A quadcopter stands on one leg under each arm: 12,000 legs a year. Broken legs are replaced at a club's bench.

- The arm is 3 mm thick, with its underside 25 mm above the floor.
- Both edges of the arm, 18 mm apart, have a notch, 1.6 mm wide, with a round bottom of 0.8 mm radius. The notch bottoms are 13.6 mm apart. The leg is located here.
- When a leg is replaced, three motor leads already run along the arm's underside. They lie within 5.5 mm of the arm's centreline and hang 2.5 mm down.
- The propeller turns 15 mm above the arm's top face.
- Worst landing: 10 N on one foot, in any direction. The leg may break beyond that, but the arm should survive.
- Dry grass and hard floors.

In a repair the leads are there first, so the leg has to open upward and go on from below. I make it a flat V, 28 mm wide, routed from 1.5 mm phenolic laminate to fit the 1.6 mm notches.

Ledges 25 mm above the foot carry the arm. Above them, hooks 6.6 mm from the centreline close over its top face. At the leg's faces the round notch leaves the arm 7.3 mm wide each side, so each flank springs out 0.7 mm and snaps back. Sloping tips start the hooks. The jaw is 3.25 mm high, because 3 mm laminate sheet can run about 0.2 mm over: on such an arm the hooks of a 3.05 mm jaw would stay 0.15 mm short of closing. On an arm of exactly 3 mm the height has 0.25 mm of play, which epoxy fills. The 1.5 mm sheet varies too, so legs are routed only from sheet that gauges 1.55 mm or less.

The flanks are 3.6 mm wide. A push of 10 N along the arm bends them in their thin direction: 10 x 18 / (2 x 4.1 x 1.5²/6) is about 60 MPa. The laminate holds that with a modest margin. The notches see 10 x 26.5 / (2.3 x 3²/6) = 77 MPa of pressure, so whether the leg breaks before the arm is to be tested.

The part in build123d (millimetres):

```python
"""Leg. A V that is pushed up into the arm's notches: its flanks spring out 0.7 each, its hooks snap over the arm, and epoxy fills the play.
The notches take a sideways knock on the foot. x runs up from the floor."""

from math import atan2, sin, tan
from build123d import *

PLATE_T, ARM_T = 1.5, 3
LEG_DROP = 25
CORNER_R = 3
WINDOW_R = 1.5
LEG_W, LEG_TOP, LEG_KNEE, LEG_FOOT_R = 28, 31.5, 23, 3
LEG_FLANK, LEG_LEDGE_Y, LEG_LEDGE_Z = 3.6, 5.7, 20
LEG_JAW_Y, LEG_HOOK_Y, LEG_PLAY, RELIEF_R = 7.8, 6.6, 0.25, 0.55  # the play lets the hooks close on an arm 0.2 over its thickness


def near(shapes, x, y):
    return min(shapes, key=lambda s: (s.center() - Vector(x, y)).length)


slot_top, flank = LEG_DROP + ARM_T + LEG_PLAY, atan2(LEG_W / 2 - LEG_FOOT_R, LEG_KNEE - LEG_FOOT_R)
apex = LEG_FOOT_R - LEG_FOOT_R / sin(flank)
knee, crotch = apex + LEG_W / 2 / tan(flank), apex + LEG_FLANK / sin(flank)
half = [(apex, 0), (knee, LEG_W / 2), (LEG_TOP, LEG_W / 2), (LEG_TOP, LEG_JAW_Y), (slot_top + 0.4, LEG_HOOK_Y), (slot_top, LEG_HOOK_Y), (slot_top, LEG_JAW_Y), (LEG_DROP, LEG_JAW_Y),
        (LEG_DROP, LEG_LEDGE_Y), (LEG_DROP - PLATE_T, LEG_LEDGE_Y), (LEG_LEDGE_Z, (LEG_LEDGE_Z - crotch) * tan(flank)), (crotch, 0)]
with BuildPart() as leg:
    with BuildSketch() as sketch:
        Polygon(*half, *[(x, -y) for x, y in reversed(half[1:-1])], align=None)
        for k, radius in ((0, LEG_FOOT_R), (1, 6), (2, CORNER_R), (6, RELIEF_R), (7, RELIEF_R), (10, CORNER_R), (11, WINDOW_R)):
            fillet({near(sketch.vertices(), half[k][0], s * half[k][1]) for s in (1, -1)}, radius)
    extrude(amount=PLATE_T)

result = leg.part
```
